A swimming robot's legs are heavy, and without lift low on its back it would hang feet down. Two equal floats, one behind the other on the same studs, hold the legs up.

- Each displaces at least 8.5 l
- Its lift acts at least 190 mm below the upper studs
- Four M8 studs: 200 mm apart across, 198 mm apart in height, with 40 mm washers on the outer faces
- An air bottle's base lies 30 mm above the upper studs
- The pair may take up 175 mm of the studs, which also carry trim weights
- It must keep its volume at 50 m, and not soak up water
- 40 a year

Closed-cell foam rated for 50 m needs no skin or seal, and a flat slab is quickly routed. At 250 × 480 × 80 mm it displaces 9.5 l, and a pair takes 160 mm of the studs.

The studs sit high in the slab. Its top edge is 25 mm above the upper pair, 5 mm under the bottle, and the rest hangs down toward the legs. The centre of lift is then 215 mm below the upper studs.

The part below the lower studs is free for 257 mm, but foam 80 mm thick hardly feels its own lift. The 9 mm holes are 25 mm from the edges, and the corners are rounded by 25 mm, so the upper two holes share their centres with the corners and keep an even margin of foam.

CAD program (FreeCAD, mm):

```python
"""Back float. One of the slabs on the lower back, under the bottle, where they carry the weight of the legs.

The origin is the middle of the face toward the robot, with y up its back and z to the rear.
BACK_FLOAT_Z (the slab's middle) and FLOAT_POST_Z (the studs) are heights from the shoulder axis, negative below it.
"""

import FreeCAD as App
import Part
from FreeCAD import Vector

LEFT, RIGHT = 1, -1
CLEARANCE = {2.5: 2.9, 3: 3.4, 4: 4.5, 5: 5.5, 6: 6.6, 8: 9}
BACK_FLOAT = (250, 480, 80)
BACK_FLOAT_Z = -375
FLOAT_POST_X = 100
FLOAT_POST_Z = (-160, -358)

FLOAT_POSTS = [(side * FLOAT_POST_X, z) for side in (LEFT, RIGHT) for z in FLOAT_POST_Z]
BACK_FLOAT_HOLES = [(x, z - BACK_FLOAT_Z) for x, z in FLOAT_POSTS]
w, h, t = BACK_FLOAT
radius = 25

plate = Part.makeBox(w, h, t, Vector(-w / 2, -h / 2, 0))
corners = [e for e in plate.Edges if abs(e.CenterOfMass.z - t / 2) < 1e-6]
plate = plate.makeFillet(radius, corners)
holes = [Part.makeCylinder(CLEARANCE[8] / 2, t + 2, Vector(x, y, -1)) for x, y in BACK_FLOAT_HOLES]

result = plate.cut(holes)
Part.show(result)
```
